Under three of the waiting cartons a photoelectric sensor looks straight up between two conveyor belts. Design its support, 90 a year. Heights are from the belts' carrying surface. The sensor is 50 mm long with an M12 × 1 thread over its upper 40 mm, and its face sits 4 mm below the surface. It stands midway between the conveyor's side plates, whose inner faces are 374 mm apart. The plates are 3 mm mild steel, painted after welding, and the support is welded in between them. The belts' slide strips have their undersides at −17 mm and cross the support 72.5 mm either side of the middle. The returning belts pass at about −129 mm. The support carries only the sensor, but the sensor must stay pointed at the carton. Spilled drink and wet cloths reach this place.

The sensor weighs almost nothing, so the size follows from its thread and from the gap between the side plates. A plain flat bar, 30 × 6 mm and 374 mm long, reaches from plate to plate just under the slide strips. It stays far above the returning belts.

Stainless 304 stands up to spills without paint, which would clog the fine thread.

One M12 × 1 hole in the middle holds the sensor. Six millimetres of thickness give six turns of thread, so the sensor can be screwed up or down to its height and then locked with a nut from below. The 30 mm width leaves 9 mm of metal on each side of the hole. Sawing, drilling and tapping are all it needs before its ends are welded to the side plates. Stainless on mild steel takes 309L filler, and the bar is masked while the plates are painted.

The part in OpenSCAD (millimetres):

```openscad
// Carton sensor bar.
//
// x runs from side plate to side plate. z is from the middle of the bar's thickness, 20 mm below the belts' carrying surface.

$fn = 96;
eps = 0.01;

CARTON_HALF_WIDTH = 190;
SIDE_T = 3;
STOP_PLATE_T = 6;
CARTON_SENSOR_BAR = 30;

between_sides = 2 * (CARTON_HALF_WIDTH - SIDE_T);

module carton_sensor_bar() {
    difference() {
        cube([between_sides, CARTON_SENSOR_BAR, STOP_PLATE_T], center = true);
        cylinder(d = 12, h = STOP_PLATE_T + 2 * eps, center = true);  // M12 x 1
    }
}

carton_sensor_bar();
```
